Fruit sticks to the tip of a firmness tester and is pushed off by a sprung ring. Design the piece from which spring and ring hang, without disturbing the force sensor beside it. Datum: the tip's axis on the upper face of a carriage nose; z up, x toward the column.

- Nose: 14 mm wide, 8 mm thick, ending at x −9, with an M4 thread on the axis and a set screw at x 6.5 that needs a 2 mm key from above.
- Sensor: 12.7 mm wide, z −9 to −21.7, ending at x −7.5. It strays up to 1.9 mm sideways and must never be touched.
- Under it, an 8 mm hexagon runs down the axis to z −36.7.
- Spring: 24 mm outside, 1.4 mm wire, 28 mm long, upper end at z −27.
- Ring: 18 mm bore, upper end at z −49 when hanging. It must rise 16.4 mm, guided at the end, then stop.
- Force: 13 N.
- 100 a year.

The piece must reach round the sensor, so it is a C: a 6 mm roof on the nose, a front cheek, and a 4 mm jaw below. One M4 screw holds the roof, and the cheek fits the nose with 0.15 mm a side, which stops it turning. Round the sensor the opening is 17.5 mm wide, leaving 2.4 mm a side where 1.9 is needed.

Under the jaw the spring grips a 21.6 mm seat; its own bore is 21.2 mm. Below that a 17.4 mm collar enters the ring's 18 mm bore and guides it. A step 5.6 mm under the jaw stops the ring after 16.4 mm. The 14 mm bore clears the hexagon's corners by 2.4 mm.

A 3 mm hole in the roof lets the key reach the set screw.

The load is only 13 N, so PETG is ample, and this shape would need a costly mould. It is printed solid on its top, with the collar upright so it comes out round. Supports hold up the jaw.

The model, in FreeCAD:

```python
"""Head. Screwed to the nose of the plate and clear of the cell, so the stripper spring's force isn't measured.
The origin lies on the tip's axis under the jaw, 27 below the nose's upper face."""

import FreeCAD as App
import Part
from FreeCAD import Vector

CLEAR = {2: 2.4, 2.5: 2.9, 3: 3.4, 4: 4.5, 5: 5.5}
probe_x = 129
column_x = 197
foot_h = 3
floor_t = 3
wall_h = 66
deck_t = 3
wall_z = foot_h + floor_t
deck_z = wall_z + wall_h
top_z = deck_z + deck_t
plate_z, plate_t = top_z + 216, 8
nose_w = 14
nose_end = probe_x - 9 - column_x
plate_top = plate_z + plate_t
cell_w = 12.7
overload_x = probe_x + 6.5
overload_key_d = 3
head_front, head_cheek, head_roof_end, head_w, head_roof_t, head_h = -13, -3, 11, 22, 6, 33
head_jaw_t, head_bore, cell_room = 4, 14, 2.4  # the cell's free end strays 1.9 sideways at most
head_top = plate_top + head_roof_t
head_z = head_top - head_h
stripper_d = 24
stripper_wire = 1.4
spring_grip = 0.4
spring_seat_d, spring_seat_l, spring_guide_d = stripper_d - 2 * stripper_wire + spring_grip, 2, 20.8
collar_d, collar_l, collar_step = 17.4, 9, 5.6


def section(*points):
    """Half a section through the z axis, from (radius, z) corners."""
    corners = [Vector(r, 0, z) for r, z in points]
    return Part.Face(Part.makePolygon(corners + corners[:1]))


def slot(x, width, height):
    """A box on the jaw, from x towards +x and centred on y."""
    return Part.makeBox(stripper_d, width, height, Vector(x, -width / 2, head_jaw_t))


head = Part.makeBox(head_roof_end - head_front, head_w, head_h, Vector(head_front, -head_w / 2, 0))
head = head.makeFillet(4.5, [e for e in head.Edges if abs(e.CenterOfMass.z - head_h / 2) < 0.01])
head = head.makeChamfer(1.5, [e for e in head.Edges if e.CenterOfMass.z > head_h - 0.01])
head = head.fuse(Part.makeCylinder(stripper_d / 2, head_jaw_t)).removeSplitter()

nose_x = column_x + nose_end - probe_x - 0.2
head = head.cut(slot(head_cheek, stripper_d, head_h - head_jaw_t - head_roof_t))
head = head.cut(slot(nose_x, nose_w + 0.3, head_h - head_jaw_t - head_roof_t))
head = head.cut(slot(nose_x, cell_w + 2 * cell_room, plate_z - head_z - head_jaw_t))

# The spring's seat, and a collar over which the stripper ring slides up to the step
seat, guide, collar = spring_seat_d / 2, spring_guide_d / 2, collar_d / 2
spring_seat = section(
    (0, 0), (0, -collar_l), (collar - 0.8, -collar_l), (collar, 1.4 - collar_l), (collar, -collar_step),
    (guide, -collar_step), (guide, -spring_seat_l - 1), (seat, -spring_seat_l), (seat, 0),
).revolve(Vector(0, 0, 0), Vector(0, 0, 1), 360)
head = head.fuse(spring_seat).removeSplitter()

head = head.cut(Part.makeCylinder(head_bore / 2, head_jaw_t + collar_l, Vector(0, 0, -collar_l)))
head = head.cut(Part.makeCylinder(CLEAR[4] / 2, head_roof_t, Vector(0, 0, head_h - head_roof_t)))
# A key reaches the overload screw through the roof
head = head.cut(Part.makeCylinder(overload_key_d / 2, head_roof_t, Vector(overload_x - probe_x, 0, head_h - head_roof_t)))

result = head.removeSplitter()
Part.show(result)
```
